A gauge's oven rests on a split disc, 56 mm across and 12 mm high, that closes round a finished 15 mm steel shank; this is the half without the heater, and its mate ends 0.25 mm short of the shank's axis. With x pointing away from the mate, y along the split and heights from the underside, the mate has M3 threads at y = ±17 mm, 6 mm up; M3 screws enter this half by 4.4 mm from below at (6.25, ±10.8), and by 6 mm from above at (6.2, −23.2) through a sleeve of 56 × 41 mm that it must help to heat. Foam slides over the rim, so nothing may stand outside it. At 100 °C the two halves together hold 7.2 N·m on the shank, from 100 N sideways 72 mm above their mid-height; the yearly need is 3,000.

This half must grip the shank, anchor three screws and pass heat to the sleeve. I mill it from 6061-T6 flat bar, which conducts well and takes M3 threads directly.

Its split face also stops 0.25 mm short of the axis. The halves therefore stay 0.5 mm apart, and the screws squeeze the shank instead of closing the joint. The half bore runs the full 12 mm height, to resist the 7.2 N·m that rocks the oven.

Two bays sink the clamp screws' heads inside the rim. Their seats lie at x = 10 mm, which leaves 9.75 mm of metal under each head. The 3.4 mm clamp holes pass about 3 mm from the nearest threaded holes. The bays' 3.5 mm corner radius lets a 6 mm cutter work 10.5 mm deep, down to a 1.5 mm floor.

Between the bays an 18 mm wide tongue keeps its full height out to the rim, where it touches the sleeve and feeds it heat.

The part in CadQuery (millimetres):

```python
"""Oven clamp."""

from math import cos, radians, sin
import cadquery as cq

M3 = 3
M3_CLEAR = 3.4
PLATE_SCREW_R = 12.5
OUTER_TABS = (0, 120, 240)
SHANK_D = 15
OVEN_D, BLOCK_T, SPLIT, CLAMP_Y, CLAMP_SEAT = 56, 12, 0.5, 17, 10
BAY_Y = 9
BAY_R = 3.5
BAY_FLOOR = 1.5
WALL_R = 24
TIE_ANGLES = (105, 285)


def polar(r, angle, centre=(0, 0)):
    return centre[0] + r * cos(radians(angle)), centre[1] + r * sin(radians(angle))


TIES = [polar(WALL_R, a) for a in TIE_ANGLES]
PLATE_SCREWS = [polar(PLATE_SCREW_R, a) for a in OUTER_TABS]


def oven_half(bay_x, sides, tapped):
    """Half a disc toward +x, with a bay on each of these sides and M3 holes right through."""
    half = (
        cq.Workplane("XY")
        .circle(OVEN_D / 2)
        .circle(SHANK_D / 2)
        .extrude(BLOCK_T)
        .intersect(
            cq.Workplane("XY", origin=(SPLIT / 2, 0, 0))
            .box(OVEN_D, 2 * OVEN_D, BLOCK_T, centered=(False, True, False))
        )
    )
    for side in sides:
        bay = (
            cq.Workplane("XY", origin=(bay_x + OVEN_D / 2, side * (BAY_Y + OVEN_D / 2), BAY_FLOOR))
            .box(OVEN_D, OVEN_D, BLOCK_T, centered=(True, True, False))
            .edges("|Z")
            .fillet(BAY_R)
        )
        half = half.cut(bay)
    return half.cut(cq.Workplane("XY").pushPoints(tapped).circle(M3 / 2).extrude(BLOCK_T))


CLAMP_TAPS = [(-x, -y) for x, y in (TIES[0], *PLATE_SCREWS[1:])]  # it is fitted half a turn round

clamp_holes = (
    cq.Workplane("YZ")
    .pushPoints([(y, BLOCK_T / 2) for y in (-CLAMP_Y, CLAMP_Y)])
    .circle(M3_CLEAR / 2)
    .extrude(OVEN_D / 2)
)

result = oven_half(CLAMP_SEAT, [1, -1], CLAMP_TAPS).cut(clamp_holes)
```
